Base plate of the hood on top of a driverless truck. It carries the navigation lidar and joins the hood to two posts.

Datum: middle of the back edge, x forward, y across.
- Hood walls are welded on top, flush with this plan: back corners (0, ±250), front corners (151, ±220), centre crease (172, 0).
- Post flanges, 2 mm thick, lie underneath. M6 screws come up from below at (111.4, ±205.5) and (11.4, ±225.5). Nuts can't be reached once the hood is closed.
- Cable slots in the flanges, 56 x 14, centred at (63, ±218) along the sides.
- Lidar and mount, about 1.6 kg, on three M6 screws from below, on a 104 circle about (86, 0), one of them straight ahead.
- Two aerials hang underneath on M12 studs at (46, ±140); usable stud length 10.
- 200 a year, indoors.

The lidar must not nod when the truck brakes, so the floor is 3 mm, thicker than a cover would need. The welded hood walls stiffen its edge. It stays flat and is laser-cut from S235 in one pass.

Three millimetres holds only three turns of an M6 thread, and loose nuts would be out of reach. The post screws therefore go into rivet nuts, pressed into 9 mm holes before the hood is used.

The lidar's three holes are 6.6 mm clearance holes. Its screws pass through from below and can be loosened for levelling without opening the hood.

The aerial holes are 12.5 mm. A 3 mm floor leaves 7 mm of each stud for the nut. The cable slots repeat those in the flanges, so leads drop straight into the posts. The four side corners are rounded by 3 mm.

CAD program (CadQuery, mm):

```python
"""Hood floor. The back edge, the brief's datum, lies at x = 169 here; the underside is z = 0."""

import math
import cadquery as cq

FRAME_FRONT = 143
FINGER_GAP = 26  # to skirt, deck and tower: 25 remain over the whole lift, as ISO 13854 asks
TOWER_BACK, CREASE_X, TOWER_CORNER, FLARE = FRAME_FRONT + FINGER_GAP, 341, cq.Vector(320, 220), 11.3
POST_FLANGE = 34
POST_SCREWS = (36, 138)
POST_LEAD = (86, 56, 14)  # cable slot over each post: middle (back from the front corner), length, width
HOOD_FLOOR_T = 3
LIDAR_X = 255
LEVEL_PCD = 104
AERIALS = [(215, -140), (215, 140)]
RIVET_HOLE = {3: 5, 5: 7, 6: 9, 8: 11}  # rivet nuts, for sheet that is too thin to tap
CLEAR = {3: 3.4, 4: 4.5, 5: 5.5, 6: 6.6, 8: 9, 10: 11, 12: 12.5}
SIDES = (-1, 1)
FLARE_COS, FLARE_SIN = math.cos(math.radians(FLARE)), math.sin(math.radians(FLARE))
FLANK_WAY, FLANK_OUT = cq.Vector(-FLARE_COS, FLARE_SIN), cq.Vector(FLARE_SIN, FLARE_COS)
FLANK_L = (TOWER_BACK - TOWER_CORNER.x) / FLANK_WAY.x


def flank(along, inset=0, side=1):
    """A point of the tower's side, measured back from its front corner."""
    p = TOWER_CORNER + FLANK_WAY * along - FLANK_OUT * inset
    return (p.x, side * p.y)


TOWER_PLAN = [(CREASE_X, 0), flank(0), flank(FLANK_L), flank(FLANK_L, side=-1), flank(0, side=-1)]
CORNER_R = 3
POST_SCREW_IN = POST_FLANGE - 12
POST_POINTS = [flank(along, POST_SCREW_IN, s) for s in SIDES for along in POST_SCREWS]


def make_hood_floor():
    floor = (
        cq.Workplane("XY")
        .polyline(TOWER_PLAN)
        .close()
        .extrude(HOOD_FLOOR_T)
        .edges("|Z and (not >X)")
        .fillet(CORNER_R)
        .faces(">Z")
        .workplane(origin=(0, 0, HOOD_FLOOR_T))
    )

    # The cable slots over both posts
    along, length, width = POST_LEAD
    for s in SIDES:
        floor = (
            floor.pushPoints([flank(along, POST_SCREW_IN - 3, s)])
            .slot2D(length, width, -s * FLARE)
            .cutThruAll()
        )

    return (
        floor.pushPoints(POST_POINTS)
        .hole(RIVET_HOLE[6])
        .pushPoints(AERIALS)
        .hole(CLEAR[12])
        .center(LIDAR_X, 0)
        .polarArray(LEVEL_PCD / 2, 0, 360, 3)
        .hole(CLEAR[6])
    )


result = make_hood_floor()
```
